- Stores 10.7 m of 9 mm mains cord on the back of a pressure washer, wound in loops of about 0.75 m.
- Mounts on an upright plastic wall with two screw bosses, 40 mm apart on a level line, for 4.2 mm tapping screws.
- The washer's 13 mm link hose is stowed over the same hook, between the wall and the cord, and takes a space about 24 mm deep and 20 mm high there.
- Must carry 50 N downward, even with the cord pulled out to the tip.
- The cord must not slide off while the machine is tipped back and rolled.
- Outdoors, wet. One per machine, 50,000 a year.

Fifteen loops of 9 mm cord fill about 1,200 mm² if they lie in a square stack. The hook has a pocket 55 mm deep behind a lip about 50 mm high, or 2,750 mm². The link hose takes about 480 mm² of it, next to the wall, which leaves the cord about 2,270 mm². That is nearly twice the area of the stack, because nobody winds cord neatly. The arm also rises 8 mm toward the lip, which helps to keep the loops in when the machine leans.

It is one PP injection moulding, up to 72 mm wide and about 3.5 mm thick throughout, with a parting line that follows its front. Two 3.4 mm gussets under the arm take the bending, so the arm needn't be thick.

The screws sit 12 mm below the arm's root. With 50 N at 55 mm the plate levers about its lower edge, 12.5 mm under the screws, which puts about 110 N on each.

The part in OpenSCAD (millimetres):

```openscad
// Cord hook.

$fn = 96;

SIDES = [-1, 1];
CLEAR = 4.6;
HOOK_SCREWS = [[-20, -12], [20, -12]];

HOOK_LINE = [[-25, 0], [0, 0], [8, 55], [60, 60]];  // its front, as (up, back)

eps = 0.01;

// Extrudes a side profile, drawn as [y, z], to both sides of x = 0
module side_extrude(width) {
    rotate([90, 0, 90])
        linear_extrude(height = width, center = true)
            children();
}

// Block with rounded corners, narrowing upwards by taper degrees per side
module slab(size, r, h, taper) {
    hull()
        for (x = [-1, 1], y = [-1, 1])
            translate([x * (size[0] / 2 - r), y * (size[1] / 2 - r), 0])
                cylinder(h = h, r1 = r, r2 = r - h * tan(taper));
}

// Block with sharp corners, narrowing upwards by taper degrees per side
module rib(size, h, taper) {
    inset = 2 * h * tan(taper);
    linear_extrude(height = h, scale = [1 - inset / size[0], 1 - inset / size[1]])
        square(size, center = true);
}

module gusset() {
    side_extrude(40)
        polygon([[-23, 2], [-1, 2], [5, 50]]);
}

module hook() {
    intersection() {
        side_extrude(80)
            polygon(concat(HOOK_LINE, [[60, 63.5], [5, 58.2], [-3, 3.5], [-25, 3.5]]));
        translate([0, 17.5, 0])
            slab([72, 84], r = 12, h = 65, taper = 1.5);
    }

    for (s = SIDES)
        intersection() {
            gusset();
            translate([s * 13, 0, 0])
                rib([3.4, 70], h = 50, taper = 0.5);
        }
}

module screws() {
    for (p = HOOK_SCREWS)
        translate([p[0], p[1], -eps])
            cylinder(h = 4 + eps, d = CLEAR);
}

difference() {
    hook();
    screws();
}
```
